This is the fixed half of a slipping clutch in a toy's gearbox, which lets go when a child holds the moving body. It sits on a steel shaft that steps from 3.6 to 3 mm through a 0.3 mm cone, with a knurl on the 3 mm part. Take the step as datum. A loose gear on the thick side is pressed toward it by a spring of about 10 N. The gear's face lies 0.7 mm from the step and has eight dogs, 0.7 mm high, between radii of 4.6 and 6.4 mm, with 45° flanks. On the thin side the gearbox's bearing begins 4.8 mm from the step, and a 4.2 mm boss stands parallel to the shaft, 11.5 mm away. The clutch must carry 80 mN m and slip by 140, at 6 rpm, in grease. Yearly need: 100,000.

Dogs that ratchet over each other under a spring need a slippery, tough plastic, so the hub is moulded in acetal. Its eight dogs fill the gaps of the gear's, with the same 45° flanks, and leave 0.7 mm of lift for each click.

They stand on a disc 13.8 mm across and 1.4 mm thick, just wider than the dog ring and 2.5 mm clear of the boss. Behind it a 6 mm hub runs to 4.6 mm from the dog face. That leaves 0.2 mm before the bearing and gives the knurl as much length as the room allows: at 140 mN m it has to hold 140 / 1.5 = 93 N round the shaft. The bore is 2.98 mm, and its chamfered mouth seats on the shaft's cone, which sets the depth when the hub is pressed on. The teeth of the clutch form in one half of a plain two-part mould.

The part in build123d (millimetres):

```python
"""Clutch hub. Its disc's face lies at z = 0."""

from math import atan2, cos, degrees, dist, pi, radians, sin, tan
from build123d import *

WALL = 1.4
DRAFT = 1
KNURL_GRIP = 0.02  # on the wire; the knurl stands 0.1 over it and is left undrawn
LEAD = 0.3  # lead-in chamfers


def swung(point, centre, angle):
    """A point turned anticlockwise about a centre."""
    u, v, a = point[0] - centre[0], point[1] - centre[1], radians(angle)
    return centre[0] + u * cos(a) - v * sin(a), centre[1] + u * sin(a) + v * cos(a)


def step(point, length, angle):
    """The point that lies a length away, at an angle."""
    return swung((point[0] + length, point[1]), point, angle)


def bearing(a, b):
    """The angle of the line from a to b."""
    return degrees(atan2(b[1] - a[1], b[0] - a[0]))


CLUTCH_X = -3.9
DOGS, DOG_RING, DOG_H = 8, (4.6, 6.4), 0.7
CRANK_BEARING_L = 2.4
CRANK_SHAFT_DS = (3.6, 3, 2.4)  # under the clutch gear, the clutch hub and the crank
GEARBOX_X = 11.8


def plane(axis, level):
    """The sketch plane square to an axis."""
    return {"x": Plane.YZ.offset(level), "y": Plane.XZ.offset(-level), "z": Plane.XY.offset(level)}[axis]


def point(axis, level, at):
    """A sketch point in space."""
    return tuple(plane(axis, level).from_local_coords(tuple(at)))


def way(axis, sign=1):
    """The direction along an axis."""
    return Vector(*(a == axis for a in "xyz")) * (1 if sign > 0 else -1)


def both(half):
    """An outline from its half on +u."""
    return [*half, *((-u, *rest) for u, *rest in reversed(half) if u)]


def rounded(corners):
    """The lines and arcs of an outline."""
    runs, edges = [], []
    for before, here, after in zip(corners[-1:] + corners, corners, corners[1:] + corners[:1]):
        radius, turn = here[2] if here[2:] else 0, (bearing(here, after) - bearing(before, here) + 180) % 360 - 180
        reach, crown = radius * abs(tan(radians(turn / 2))), radius / cos(radians(turn / 2)) - radius
        runs.append((step(here, reach, bearing(here, before)), step(here, crown, bearing(before, here) + turn / 2 + (90 if turn > 0 else -90)),
                     step(here, reach, bearing(here, after))))
    for (start, middle, end), following in zip(runs, runs[1:] + runs[:1]):
        if dist(start, end) > 1e-6:
            edges.append(Edge.make_three_point_arc(start, middle, end))
        if dist(end, following[0]) > 1e-6:
            edges.append(Edge.make_line(end, following[0]))
    return edges


def sketch(axis, level, corners):
    with BuildSketch(plane(axis, level), mode=Mode.PRIVATE) as outline:
        make_face(rounded(corners))
    return outline.sketch


def blend(axis, *sections):
    """A ruled loft through (level, outline) sections."""
    with BuildPart(mode=Mode.PRIVATE) as feature:
        loft([sketch(axis, level, corners) for level, corners in sections], ruled=True)
    return feature.part


def turned(axis, at, profile):
    """A revolve of (level, radius) corners about an axis through a sketch point."""
    frame = Plane(point(axis, 0, at), x_dir=way(axis), z_dir=way("yzx"["xyz".index(axis)]))
    with BuildPart(mode=Mode.PRIVATE) as feature:
        with BuildSketch(frame):
            make_face(rounded(profile))
        revolve(axis=Axis(frame.origin, way(axis)))
    return feature.part


def bar(axis, start, end, at, d, angle=0, lead=0):
    """A round boss, peg or hole from start to end, narrowing by a draft angle, with a lead-in chamfer at its end."""
    tip, back = d / 2 - abs(end - start) * tan(radians(angle)), lead if end < start else -lead
    return turned(axis, at, [(start, 0), (start, d / 2), *([(end + back, tip)] if lead else []), (end, tip - lead), (end, 0)])


def bore(axis, mouth, end, at, d, angle=0):
    """A hole with a lead-in chamfer at its mouth."""
    into = LEAD if end > mouth else -LEAD
    return turned(axis, at, [(mouth, 0), (mouth, d / 2 + LEAD), (mouth + into, d / 2), (end, d / 2 - abs(end - mouth) * tan(radians(angle))),
                             (end, 0)])


def pad(*solids):
    add(list(solids))


def pocket(*solids):
    add(list(solids), mode=Mode.SUBTRACT)


def dog(level, rise):
    """One clutch dog on +x, with flanks at 45 degrees."""
    return blend("x", *[(r, both([(r * tan(pi / DOGS / 2) + DOG_H / 2 - 0.03, level - rise * 0.01),
                                  (r * tan(pi / DOGS / 2) - DOG_H / 2 - 0.03, level + rise)])) for r in DOG_RING])


end = -(GEARBOX_X - CRANK_BEARING_L - 0.2 + CLUTCH_X - DOG_H)
with BuildPart() as hub:
    pad(bar("z", 0, -WALL, (0, 0), 2 * DOG_RING[1] + 1), bar("z", -WALL, end, (0, 0), 6, DRAFT))
    tooth = dog(0, DOG_H)
    with PolarLocations(0, DOGS, 180 / DOGS):
        pad(tooth)
    pocket(bore("z", 0, end, (0, 0), CRANK_SHAFT_DS[1] - KNURL_GRIP))

result = hub.part
```
